- The lower shell of the last segment of a toy dinosaur's tail. The segment sways freely from side to side, about 18° each way, as the toy walks.
- Datum: distances back from the tail's first pivot; heights from the horizontal seam; down is negative.
- Segment ahead: ends at 22.5. Its lower wall has an upright 3.65 mm hole at 19, and there lies between heights -10.4 and -11.9. The segment ahead is closed round this one from above and below.
- Upper shell: two 2.4 mm pegs, 3.5 mm long, on the centre line at 33 and 41.5. A child presses the shells together.
- The tail's outline tapers: half width 13.5 less 0.14 per mm, depth 15 less 0.165 per mm. The tail ends at about 48.
- Worst load: the 110 g toy hangs by its tail.
- 100,000 a year, indoors.

The joint must be loose, cheap and impossible to lose. Since the segment ahead closes round it, a plain pin is enough and nothing has to snap.

- A tongue 5.6 mm wide and 1.3 mm thick runs forward inside the lower wall ahead. It carries a 3.4 mm pin in the 3.65 mm hole, so the tip swings freely. The pin ends 0.2 mm short of the outer surface.
- The shell starts at 25.5. The 3 mm gap to the segment ahead gives room to sway before the corners meet.
- Hanging by the tail is only 0.11 × 9.81 = 1.1 N. Even if this tongue takes it all, at the pin's end 3.2 mm below the tongue's middle, it bends at 1.1 × 3.2 / (5.6 × 1.3² / 6) = 2.2 MPa. ABS stands about 40 MPa, so the tongue and the 1.5 mm walls are ample.
- Two posts hold six-sided sockets, 2.32 mm across flats. The round pegs crush only the flats, which a child can manage.
- Along the sides the mould parts at the lower edge of the seam's bevel, 0.4 mm below the seam, so that the bevel is no undercut. The end faces lean 3° so that steel can shut on steel there.
- A small bevel turns the seam into a deliberate groove.

The part in FreeCAD (millimetres):

```python
"""Lower tail tip. X runs forward from the tail's first pivot, so distances back are negative; Y is up from the seam, and Z across."""

import math
import FreeCAD as App
import Part
from FreeCAD import Vector

WALL = 1.5
DRAFT, SHUT_OFF = 1.0, 3.0  # on walls, and where steel closes on steel
CRUSH = 0.08
PEG_D, PEG_L = 2.4, 3.5  # pegs that join half shells
SOCKET_D = 4.6  # the posts under round sockets
TAIL_PITCH = 19
TAIL_HALF, TAIL_TOP, TAIL_DEPTH = 13.5, 6.1, 15
TAIL_TAPERS = (0.14, 0.072, 0.165)
PIVOT_D, TONGUE_W, TONGUE_T = 3.4, 5.6, 1.3
TONGUE_GAP = 0.2
SEAM_BEVEL = 0.4  # the shells meet in a vee
TAIL_PEGS = [(33, 0, 7), (41.5, 0, 5.6)]  # back, across, depth of the socket


def lean(length, angle=DRAFT):
    """What a drafted face gains over that length."""
    return length * math.tan(math.radians(angle))


def polygon(corners, back):
    """A wire across the tail through corners; a third number rounds that corner."""
    points, path, edges = [Vector(-back, c[1], c[0]) for c in corners], [], []
    for i, (point, corner) in enumerate(zip(points, corners)):
        before = (points[i - 1] - point).normalize()
        after = (points[(i + 1) % len(points)] - point).normalize()
        half, radius = before.getAngle(after) / 2, corner[2] if len(corner) > 2 else 0
        start = point + before * (radius / math.tan(half))
        end = point + after * (radius / math.tan(half))
        middle = point + (before + after).normalize() * (radius / math.sin(half) - radius) if radius else None
        path.append((start, middle, end))
    for a, b in zip(path, path[1:] + path[:1]):
        if a[1] is not None:
            edges.append(Part.Arc(*a).toShape())
        edges.append(Part.LineSegment(a[2], b[0]).toShape())
    return Part.Wire(edges)


def post(back, across, d, length, taper=0.8 * DRAFT):
    """A round post that is d across at the seam and grows toward its foot."""
    return Part.makeCone(d / 2 + lean(length, taper), d / 2, length, Vector(-back, -length, across), Vector(0, 1, 0))


def six_sided(back, across, levels):
    """A loft through hexagons, each given as its height and its width across flats."""
    wires = []
    for y, flats in levels:
        radius = flats / 2 / math.cos(math.radians(30))
        points = [Vector(-back + radius * math.cos(math.radians(60 * i)), y, across + radius * math.sin(math.radians(60 * i))) for i in range(6)]
        wires.append(Part.makePolygon(points + points[:1]))
    return Part.makeLoft(wires, True, True)


def socket(back, across, peg_d, depth):
    """A six-sided socket whose flats a round peg crushes; beyond the peg it has draft."""
    flats, beyond = peg_d - CRUSH, depth - PEG_L
    levels = [(0, flats + 0.3), (-0.3, flats), (-PEG_L, flats), (-depth, flats - 2 * lean(beyond, 0.7 * DRAFT))]
    return six_sided(back, across, levels)


def tail_row(back):
    """Half width, height and depth of the tail so far behind its first pivot."""
    return (back, *(size - taper * back for size, taper in zip((TAIL_HALF, TAIL_TOP, TAIL_DEPTH), TAIL_TAPERS)))


def tail_body(rows, wall=0.0):
    """A loft through eight-sided sections with round corners."""
    sections = []
    for back, half, top, depth in rows:
        side = [(0.53 * half - 0.4 * wall, top - wall - lean(half, 1), 1.5), (half - wall - 0.05, 0.9 - 0.4 * wall), (half - wall, 0),
                (0.96 * half - wall, -0.52 * depth + 0.2 * wall, 0.5 * depth - wall), (0.5 * half - 0.4 * wall, -depth + wall + lean(half, 1), 0.4 * depth - wall)]
        sections.append(polygon([(0, top - wall), *side, (0, wall - depth), *((-c[0], *c[1:]) for c in side[::-1])], back))
    return Part.makeLoft(sections, True, True)


def tail_ends(front, rear, top):
    """A block between the end faces of a tail shell, on which the mould shuts."""
    low = -TAIL_DEPTH
    points = [Vector(x, y, -TAIL_HALF) for x, y in (
        (-front + lean(top, SHUT_OFF), top), (-rear - lean(top, SHUT_OFF), top),
        (-rear - lean(low, SHUT_OFF), low), (-front + lean(low, SHUT_OFF), low))]
    return Part.Face(Part.makePolygon(points + points[:1])).extrude(Vector(0, 0, 2 * TAIL_HALF))


def pivot_pin(pivot, level, lead=0.4):
    """The pin on the tongue, with a lead-in at its end. It is shut in by the shells ahead."""
    start, end, down = level - 0.1, tail_row(pivot)[3] - 0.2, Vector(0, -1, 0)
    return [Part.makeCylinder(PIVOT_D / 2, end - lead - start, Vector(-pivot, -start, 0), down),
            Part.makeCone(PIVOT_D / 2, PIVOT_D / 2 - lead, lead, Vector(-pivot, lead - end, 0), down)]


def seam_vee(front, rear, side):
    """The groove along the seam of a tail segment, on one side."""
    wires = []
    for back, half in [tail_row(back)[:2] for back in (front - 1, rear + 1)]:
        points = [Vector(-back, y * SEAM_BEVEL, side * (half + z * SEAM_BEVEL)) for y, z in ((0, -1), (2, 1), (-2, 1))]
        wires.append(Part.makePolygon(points + points[:1]))
    return Part.makeLoft(wires, True, True)


pivot, front, rear = TAIL_PITCH, 25.5, 47.8
level = tail_row(front)[3] - WALL - TONGUE_GAP  # depth of the tongue's outer face, just inside the wall of the piece ahead

room = tail_body([tail_row(front - 1), tail_row(rear + 1)], WALL)
room = room.common(tail_ends(front - 2, rear - WALL / math.cos(math.radians(SHUT_OFF)), TAIL_DEPTH))
room = room.cut([post(back, across, SOCKET_D, TAIL_DEPTH) for back, across, _ in TAIL_PEGS])
room = room.cut(Part.makeBox(3.4, 3, TONGUE_W, Vector(-front - 3.4, TONGUE_T - level - 3, -TONGUE_W / 2)))

shell = tail_body([tail_row(front), tail_row(rear)]).cut(room)
shell = shell.common(tail_ends(front, rear, 0))
shell = shell.cut([seam_vee(front, rear, side) for side in (1, -1)])

a = Vector(-front - 1, -level, -TONGUE_W / 2)
b = Vector(-pivot, -level, -TONGUE_W / 2)
c = Vector(-pivot, -level, TONGUE_W / 2)
d = Vector(-front - 1, -level, TONGUE_W / 2)
outline = Part.Wire([
    Part.LineSegment(a, b).toShape(),
    Part.Arc(b, Vector(-pivot + TONGUE_W / 2, -level, 0), c).toShape(),
    Part.LineSegment(c, d).toShape(),
    Part.LineSegment(d, a).toShape(),
])
tongue = Part.Face(outline).extrude(Vector(0, TONGUE_T, 0))
shell = shell.multiFuse([tongue, *pivot_pin(pivot, level)]).removeSplitter()
shell = shell.cut([socket(back, across, PEG_D, depth) for back, across, depth in TAIL_PEGS])

result = shell
Part.show(result)
```
